- Body of a desktop robot arm's base. Datum: yaw axis, underside z = 0; angles from one foot.
- Four feet, 20 x 20 mm slotted profile, at 0/90/180/270°, undersides at z = 0, inner ends at radius 20. An M3 screw enters each from above at radius 23.75.
- Yaw bearing: outer ring 34.6/37 x 4 mm, underside z = 26. It must settle on the servo's axis.
- Trim ring above: Ø56, skirt bore Ø53.6, four 2.9 mm tapping screws at radius 23.75, 30/150/210/330°; Ø6.4 holes at 90/270°.
- Floor plate below, 36.4 mm square, four 1.7 mm screws at radius 15.9 on the feet's angles. It carries a 23 x 12 mm servo lying at 45°, a supply socket (12.2 wide) facing 45° and a switch (9.4 wide) facing 135°.
- Two Ø2 leads, bend radius 6 mm or more, follow ±135° of yaw under a turning disc at z = 24.
- Loads: 0.84 N m overturning at the bearing (3.5 N on the head, feet bracketed down), 10 N down.
- 200 a year, indoors, no moulds.

Without moulds, a body with sockets, trough and windows in one piece is a print: PETG, upright, with supports.

Each foot lies in a socket with 2 mm side walls, open underneath, so foot and drum share one bottom plane. A 36.8 mm square room between the feet's ends takes servo and inlet parts, with 1.6 mm walls.

The bearing sits on a ledge in a 37.6 mm bore. That leaves 0.3 mm a side for epoxy, so the ring can follow the servo's axis before it sets.

The leads run in a trough 4.4 mm wide round the servo. Its floor at z = 9.6 leaves 14.4 mm under the disc, which is twice a 6.2 mm bend radius plus the lead's own 2 mm. A block with tie slots holds their still end.

A Ø53.2 rim centres the trim ring. Two foot screws sit below that ring. The other two stand on bosses up to z = 31, so they clamp the drum and not the ring.

CAD program (build123d, mm):

```python
"""Base drum."""

import math
from collections import namedtuple
from build123d import *

HOME = 45  # middle of the yaw range: the head looks away from the inlet
GAP = 0.4  # between links
SLIP = 0.2  # a side, where pieces push together
NIP = 0.4  # left open under a clamp, so that it bears on its ring
LEAD = 0.4  # lead-in chamfers
WALL = 1.6
THIN = 1.3
LEAD_D = 2
TIE_W = 2.5
TIE_T = 1
ANCHOR_T, ANCHOR_L, TIE_PLAY = 2.4, 7, 1  # the strip that leads are tied to, and the room in the slots round it
Screw = namedtuple("Screw", "d length head_d head_h hole pilot")
FOOT_SCREW = Screw(3, 10, 5.6, 2.4, 3.3, None)  # ISO 7045
RING_SCREW = Screw(2.9, 9.5, 5.5, 2.4, 3.5, 2.5)  # pan head, self-tapping, in coarse holes
SHELL_SCREW = Screw(1.7, 6, 3.4, 0.85, 2, 1.4)  # countersunk, self-tapping
HEAD_PLAY = 0.5  # counterbores over the head
Bearing = namedtuple("Bearing", "bore inner outer d width")
YAW_BEARING = Bearing(30, 32.4, 34.6, 37, 4)  # 6706
FOOT = 20
FOOT_TIP = 80
FOOT_L = 60
DRUM_D, DRUM_H = 56, 24
SOCKET_W, SOCKET_H, SOCKET_FLAT, SOCKET_TOE, TOE_H, SOCKET_R = 24.4, 22.4, 35, 47.5, 6.5, 0.6
RING_PCD, RING_BORE, RING_SEAT_Z, RING_SCREWS = 47.5, 6, 31, 6
FOOT_SEAT_Z = 25.4
FOOT_BOSS_D = 5.6
RIM_D, RIM_Z = 53.2, 28  # the drum's spigot inside the ring
YAW_BEARING_Z = 26
YAW_FLOAT = 0.3  # epoxy round the bearing, which settles on the servo's axis before it sets
YAW_SEAT_D, YAW_SEAT_TOP = YAW_BEARING.d + 2 * (YAW_FLOAT + THIN), YAW_BEARING_Z + YAW_BEARING.width - NIP
ROOM, ROOM_H = 2 * (FOOT_TIP - FOOT_L - WALL), 21  # square room between the feet
FLOOR_T = 1.4
FLOOR_SCREW_R = 15.9
FLOOR_BOSS_D = 5.6
JACK_TONGUE = 12.2
SWITCH_TONGUE = 9.4
JACK_WINDOW_Z, SWITCH_WINDOW_Z, FINGER_W, FINGER_R = 17.4, 16, 14, 24.5
TROUGH_R, TROUGH_W, TROUGH_Z, TROUGH_T, FENCE_Z = 13.1, 2 * (LEAD_D + SLIP), 9.6, 1.2, 19
TROUGH_IN, TROUGH_OUT = TROUGH_R - TROUGH_W / 2, TROUGH_R + TROUGH_W / 2
ANCHOR_ANGLE = 42
ANCHOR_SKEW = 12
ANCHOR_Z = 13
DISC_T = 2
DISC_Z = YAW_BEARING_Z - DISC_T
CUT = Mode.SUBTRACT


def rod(d, z0, z1, mode=Mode.ADD):
    with Locations((0, 0, (z0 + z1) / 2)):
        Cylinder(d / 2, abs(z1 - z0), mode=mode)


def cone(d0, d1, z0, z1, mode=Mode.ADD):
    with Locations((0, 0, (z0 + z1) / 2)):
        Cone(*((d0 / 2, d1 / 2) if z1 > z0 else (d1 / 2, d0 / 2)), abs(z1 - z0), mode=mode)


def bar(xs, ys, zs, mode=Mode.ADD):
    with Locations(tuple(sum(span) / 2 for span in (xs, ys, zs))):
        Box(*(abs(b - a) for a, b in (xs, ys, zs)), mode=mode)


def across(width, middle=0):
    return middle - width / 2, middle + width / 2


def bore(d, mouth, floor):
    """A round seat with a lead-in at its mouth."""
    rod(d, mouth, floor, CUT)
    cone(d + 2 * LEAD, d, mouth, mouth + math.copysign(LEAD, floor - mouth), CUT)


def spigot(d, root, end):
    """A round pilot with a lead-in at its end."""
    bevel = end - math.copysign(LEAD, end - root)
    rod(d, root, bevel)
    cone(d, d - 2 * LEAD, bevel, end)


def screw_hole(screw, through, sunk=0):
    """Clearance for a pan-head screw, with a counterbore if it is sunk."""
    rod(screw.hole, 0, -through, CUT)
    if sunk:
        rod(screw.head_d + HEAD_PLAY, 0, sunk, CUT)


def pilot_hole(screw):
    rod(screw.pilot, 0, -screw.length - 0.6, CUT)


def anchor(leads):
    """A strip that leads are tied to, at the place of the tie, with the tie's way round it."""
    face, half, wide, slot = LEAD_D / 2, leads * LEAD_D / 2, across(TIE_W + TIE_PLAY), TIE_T + TIE_PLAY
    bar(across(2 * half), across(ANCHOR_L), (face, face + ANCHOR_T))
    for side in (1, -1):
        bar((side * half, side * (half + slot)), wide, (face, face + ANCHOR_T), CUT)
    bar(across(2 * (half + slot)), wide, (face + ANCHOR_T, face + ANCHOR_T + slot), CUT)


def frame(origin, x_dir, z_dir):
    return Location(Plane(origin, x_dir, z_dir))


def on_lead(at, along, away):
    """The place of a tie: y along its lead, its head opposite to away."""
    x_dir = Vector(along).cross(Vector(away))
    return frame(at, x_dir, x_dir.cross(Vector(along)))


FLOOR = Rot(0, 0, HOME)  # bottom cover, inlet board and yaw servo lie diagonally between the feet
FEET = [Rot(0, 0, 90 * k) for k in range(4)]
RING_SEATS = [Rot(0, 0, 90 + 360 / RING_SCREWS * k) * Pos(RING_PCD / 2, 0, RING_SEAT_Z) for k in range(RING_SCREWS)]
LONG_FOOT_SEATS = RING_SEATS[::3]  # two of the six heads bear on bosses of the drum and hold feet; they don't touch the ring
RING_TAPPED = [seat for k, seat in enumerate(RING_SEATS) if k % 3]
FOOT_SEATS = [foot * Pos(RING_PCD / 2, 0, FOOT_SEAT_Z) for foot in FEET[::2]]
FLOOR_SEATS = [foot * Pos(FLOOR_SCREW_R, 0, 0) * Rot(180, 0, 0) for foot in FEET]
DRUM_TIE = Rot(0, 0, ANCHOR_ANGLE) * Pos(TROUGH_R, 0, ANCHOR_Z) * Rot(0, 0, -ANCHOR_SKEW) * on_lead((0, 0, 0), (0, -1, 0), (0, 0, -1))

floor_z, past_servo = TROUGH_Z - TROUGH_T, JACK_TONGUE / 2 + SLIP
with BuildPart() as drum:
    rod(DRUM_D, 0, DRUM_H)
    spigot(RIM_D, DRUM_H, RIM_Z)
    for plane in (Plane.XZ, Plane.YZ):  # sloped sockets
        with BuildSketch(plane, mode=Mode.PRIVATE) as side:
            Polygon((-SOCKET_TOE, 0), (SOCKET_TOE, 0), (SOCKET_TOE, TOE_H), (SOCKET_FLAT, SOCKET_H), (-SOCKET_FLAT, SOCKET_H), (-SOCKET_TOE, TOE_H), align=None)
        with BuildPart() as sockets:
            extrude(side.sketch, amount=SOCKET_W / 2, both=True)
            fillet(sockets.edges().filter_by(lambda e: e.center().Z > 0), SOCKET_R)
    with Locations(*FEET):
        bar((FOOT_TIP - FOOT_L, FOOT_TIP), across(FOOT + 2 * SLIP), (0, FOOT), CUT)
    bar(across(ROOM), across(ROOM), (0, ROOM_H), CUT)
    with PolarLocations(FLOOR_SCREW_R, len(FEET)):
        rod(FLOOR_BOSS_D, FLOOR_T, FOOT / 2)
        bar((0, FLOOR_BOSS_D / 2), across(FLOOR_BOSS_D), (FLOOR_T, FOOT / 2))
    with Locations(FLOOR):  # windows for the supply socket and the switch
        bar((ROOM / 2, DRUM_D), across(JACK_TONGUE + 2 * SLIP), (0, JACK_WINDOW_Z), CUT)
        bar(across(SWITCH_TONGUE + 2 * SLIP), (ROOM / 2, DRUM_D), (0, SWITCH_WINDOW_Z), CUT)
        bar(across(FINGER_W), (FINGER_R, DRUM_D), (0, SWITCH_WINDOW_Z), CUT)
    rod(YAW_SEAT_D, RIM_Z, YAW_SEAT_TOP)
    bore(YAW_BEARING.d + 2 * YAW_FLOAT, YAW_SEAT_TOP, YAW_BEARING_Z)  # 6706
    rod(YAW_BEARING.outer, DISC_Z - GAP, RIM_Z, CUT)
    with BuildPart():  # the trough's floor and outer wall, beside the servo
        rod(2 * (TROUGH_OUT + WALL), floor_z, FOOT / 2)
        bar(across(ROOM), across(ROOM), (FOOT / 2, ROOM_H))
        with Locations(FLOOR):
            bar(across(DRUM_D), (-past_servo, DRUM_D), (0, ROOM_H), CUT)
    rod(2 * TROUGH_OUT, TROUGH_Z, RIM_Z, CUT)
    with BuildPart():  # its inner fence
        rod(2 * TROUGH_IN, floor_z, FENCE_Z)
        with Locations(FLOOR):
            bar(across(DRUM_D), (-past_servo, DRUM_D), (0, ROOM_H), CUT)
    rod(2 * (TROUGH_IN - TROUGH_T), FLOOR_T, ROOM_H, CUT)
    with BuildPart():  # the floor runs on between servo and supply socket, to the anchor's block
        rod(2 * TROUGH_OUT, floor_z, TROUGH_Z)
        with Locations(FLOOR):
            bar((0, DRUM_D), (-past_servo, TROUGH_R * math.sin(math.radians(ANCHOR_ANGLE))), (0, ROOM_H), Mode.INTERSECT)
        rod(2 * (TROUGH_IN + SLIP), 0, ROOM_H, CUT)
    with BuildPart():
        with Locations(FLOOR * DRUM_TIE):
            bar((-LEAD_D, ROOM / 2), across(ANCHOR_L), (LEAD_D / 2, LEAD_D / 2 + ANCHOR_T + TIE_T + TIE_PLAY))
        bar(across(ROOM), across(ROOM), (0, ROOM_H), Mode.INTERSECT)
    with Locations(FLOOR * DRUM_TIE):
        anchor(2)
    with Locations(*LONG_FOOT_SEATS):  # bosses that stand clear in the ring
        rod(FOOT_BOSS_D, DRUM_H - RING_SEAT_Z, 0)
        screw_hole(FOOT_SCREW, RING_SEAT_Z - FOOT)
    with Locations(*FOOT_SEATS):
        screw_hole(FOOT_SCREW, FOOT_SEAT_Z - FOOT, sunk=RIM_Z)
        bar((0, RING_BORE), across(FOOT_SCREW.head_d + HEAD_PLAY), (0, RIM_Z), CUT)
    with Locations(*RING_TAPPED):
        pilot_hole(RING_SCREW)
    with Locations(*FLOOR_SEATS):
        pilot_hole(SHELL_SCREW)

result = drum.part
```
